This is the padding between a soldier's lower leg, in uniform trousers, and the rigid shin shell of a powered knee brace. Twenty a year; one part should fit either leg.

Heights are from the padding's top edge, angles from the front of the shin.
- The leg is close to a cone: 64 mm radius at the top, 0.105 mm less for each millimetre down.
- The shell's inside runs parallel, 5 mm further out. It covers up to 90 degrees to each side, from 10 to 236 mm down, and its edges must not touch the leg.
- Two 25 mm straps close round the back, centred 62 and 218 mm down, and must not cut in.
- Girth varies by 40 mm either way.
- The shell presses with 234 N at worst. When the knee drives the other way, each strap end pulls with up to 60 N.
- Warm, wet, long wear.

Foam 5 mm thick fills the space between leg and shell. If 234 N spreads over the shell's front, about 100 x 226 mm, the pressure is only 10 kPa. The straps press harder: 60 N in a strap 25 mm wide gives 42 kPa at the upper one, where the leg's radius is 57 mm, and 58 kPa at the lower one, where it is 41 mm. On the thinnest leg, with 40 mm less girth, that radius is only 35 mm and the lower strap presses with 69 kPa. Soft sheet would go flat under them, so the foam must be a closed-cell one that gives by a third at most under 70 kPa; it also soaks up no water.

At 240 mm tall it stands out 10 mm above the shell and 4 mm below, which keeps both hard edges off the shin. It reaches 150 degrees to each side, so the straps bear on foam for most of their way round. The gap left at the back is 67 mm at the top and 41 mm at the bottom, so the wrap can still close by 40 mm on a thin leg.

Between the straps nothing pulls on the back of the calf. There, from 106 to 192 mm down, the foam is cut back to 114 degrees. The outline is the same on both sides, so left and right are one part, cut flat from sheet and formed over a cone.

The model, in CadQuery:

```python
"""Calf wrap."""

import math
import cadquery as cq

CALF_R = 64
CALF_TAPER = 0.105
WRAP_T = 5
WRAP_H = 240
WRAP_SPAN = 150
WRAP_WINDOW = (114, -98, -192)


def outline(*corners):
    """A face through corners (x, y, radius)."""
    face = cq.Face.makeFromWires(cq.Wire.makePolygon([cq.Vector(x, y, 0) for x, y, _ in corners], close=True))
    for x, y, r in corners:
        corner = min(face.Vertices(), key=lambda v: (v.Center() - cq.Vector(x, y, 0)).Length)
        face = face.fillet2D(r, [corner])
    return face


def on_cone(u, v, radius, taper, out):
    """The point u round and v up a cone that has this radius at v = 0, and out above its surface."""
    lean = math.atan(taper)
    r, angle = radius + v * taper + out * math.cos(lean), u / radius
    return cq.Vector(r * math.cos(angle), r * math.sin(angle), v - out * math.sin(lean))


def chart(radius, corners):
    """An outline on a limb, from corners (angle, height, corner radius)."""
    return outline(*[(radius * math.radians(a), *rest) for a, *rest in corners])


def both_sides(edge):
    return [*edge, *[(-a, *rest) for a, *rest in edge[::-1]]]


def wrap_round(flat, radius, thick, taper=0):
    """The outline put round a cylinder or cone, with square-cut edges. On a cone it narrows with the radius, so the flat outline is not the pattern to cut the sheet by."""
    box, margin = flat.BoundingBox(), 3
    low, high = box.ymin - margin, box.ymax + margin
    section = [on_cone(0, v, radius, taper, out) for v, out in ((low, 0), (low, thick), (high, thick), (high, 0))]
    tube = (
        cq.Workplane("XZ")
        .polyline([(p.x, p.z) for p in section])
        .close()
        .revolve(math.degrees((box.xlen + 2 * margin) / radius), (0, 0, 0), (0, 1, 0))
        .rotate((0, 0, 0), (0, 0, 1), math.degrees((box.xmin - margin) / radius))
    )
    sides = []
    for edge in flat.Edges():
        points = [edge.positionAt(k / 12) for k in range(13)]
        rails = [
            cq.Edge.makeSpline([on_cone(p.x, p.y, radius, taper, out) for p in points], parameters=list(range(13)))
            for out in (-1, thick + 1)
        ]
        sides.append(cq.Face.makeRuledSurface(*rails))
    halves = tube.val().split(cq.Shell.makeShell(sides)).Solids()
    return cq.Workplane(obj=min(halves, key=lambda half: half.BoundingBox().zlen))


def wrap_flat():
    edge, top, bottom = WRAP_WINDOW
    return chart(
        CALF_R,
        both_sides(
            [
                (25, -3, 60),
                (60, 0, 60),
                (WRAP_SPAN, 0, 18),
                (WRAP_SPAN, top + 14, 10),
                (edge, top - 8, 14),
                (edge, bottom, 12),
                (WRAP_SPAN, bottom - 4, 8),
                (WRAP_SPAN, -WRAP_H, 8),
            ]
        ),
    )


def make_calf_wrap():
    return wrap_round(wrap_flat(), CALF_R, WRAP_T, CALF_TAPER)


result = make_calf_wrap()
```
